- Retaining strip along the top or bottom edge of a booth's front window, fitted from inside.
- Zero is the edge of the clear opening; x runs from its middle.
- The glass laps 7.5 behind that edge, in a groove 10 wide. Its soft channel, silicone of 50 Shore A and 1.2 thick on each face of the glass, stands 0.4 proud of the frame and must be pressed flush.
- Beyond the groove the frame is solid wood for at least 27, with pilots for 3 x 20 screws 18 from zero, at x = 0 and ±200.
- Matching strips on the window's sides leave 532 between them.
- Along the lower strip, a beam under the figure's deck stands 20 from the frame's inner face.
- A visitor's 200 N on the glass pushes it inward, with up to a third of that near one screw.
- Two a year.

The glass pushes on the strip's inner edge, and the screws have to hold it down. A wider strip helps, since it levers about its far edge. At 36 wide with the screws in the middle, one sees 67 x 32 / 18 = about 120 N from the visitor, which 15 mm of thread in oak should hold several times over.

It is oak, like the frame that it lies on. At 10 thick it leaves 10 to the beam. The length is 531, so it drops between the side strips with 0.5 at each end.

Three countersunk holes match the pilots. Their 3 x 25 screws reach 15 into the frame, so the pilots must be as deep. Tightening the screws squeezes the channel, which stops the glass from rattling, but silicone of 50 Shore A is too hard for that. At about 2.5 MPa, it asks 2.5 x 0.4 / 2.4 x 7.5 = about 3 N per mm. Even with its ends held, 200 of a strip 6 thick would bow by 3 x 200^4 / (384 x 12000 x 648) = 1.6 under that, so midway between screws it would stay nearly the whole 0.4 off the frame. This one, 10 thick, would still bow by 0.35, and a screw would bear 3 x 200 x 32 / 18 = about 1070 N. So the channel's designer is asked for silicone sponge of the same size that gives this squeeze at 0.05 MPa or less; without it the strip doesn't come flat. On the sponge, even with one end of the 200 free to tilt, it bows by 0.05 x 7.5 x 200^4 / (185 x 12000 x 3000) = 0.09. At 6 thick that would be over four times as much. The sponge adds up to 0.05 x 7.5 x 200 x 32 / 18 = about 130 N to the visitor's 120 on a screw, and the thread should still hold the 250 several times over. The holes are symmetrical, so the same strip fits above and below. It is sawn from planed strip and drilled, with no routing.

CAD program (build123d, mm):

```python
"""Front bead. It lies on the frame at z = 0; y = 0 is the middle of its width, 18 from the edge of the clear opening."""

from build123d import *

BOOTH_W, BOOTH_FRONT, BOOTH_BACK = 670, -280, 375
POST_W = 32
POST_D = 45
BOOTH_D = BOOTH_BACK - BOOTH_FRONT
FRONT_SPAN, SIDE_SPAN = BOOTH_W - 2 * POST_W, BOOTH_D - 2 * POST_D
FRONT_STILE_W = 37
SIDE_STILE_W = 50
WINDOW_W = {"Front": FRONT_SPAN - 2 * FRONT_STILE_W, "Side": SIDE_SPAN - 2 * SIDE_STILE_W}
BEAD_W = 36
BEAD_T = 10  # stiff enough between its 3 x 25 screws to press a sponge channel flush
BEAD_GAP = 0.5
CROSS_BEAD_SCREWS = [200 * (k - 1) for k in range(3)]


def slab(x0, x1, y0, y1, z0, z1):
    return Solid.make_box(abs(x1 - x0), abs(y1 - y0), abs(z1 - z0), Plane((min(x0, x1), min(y0, y1), min(z0, z1))))


def screw_holes(places, d):
    """Countersunk clearance holes for wood screws of diameter d."""
    with Locations(*places):
        CounterSinkHole(d / 2 + 0.25, d, counter_sink_angle=90)


def glazing_bead(start, end, screws):
    with BuildPart() as bead:
        add(slab(start, end, -BEAD_W / 2, BEAD_W / 2, 0, BEAD_T))
        screw_holes([(x, 0, BEAD_T) for x in screws], 3)
    return bead.part


kind = "Front"

half = WINDOW_W[kind] / 2 - BEAD_GAP

result = glazing_bead(-half, half, CROSS_BEAD_SCREWS)
```
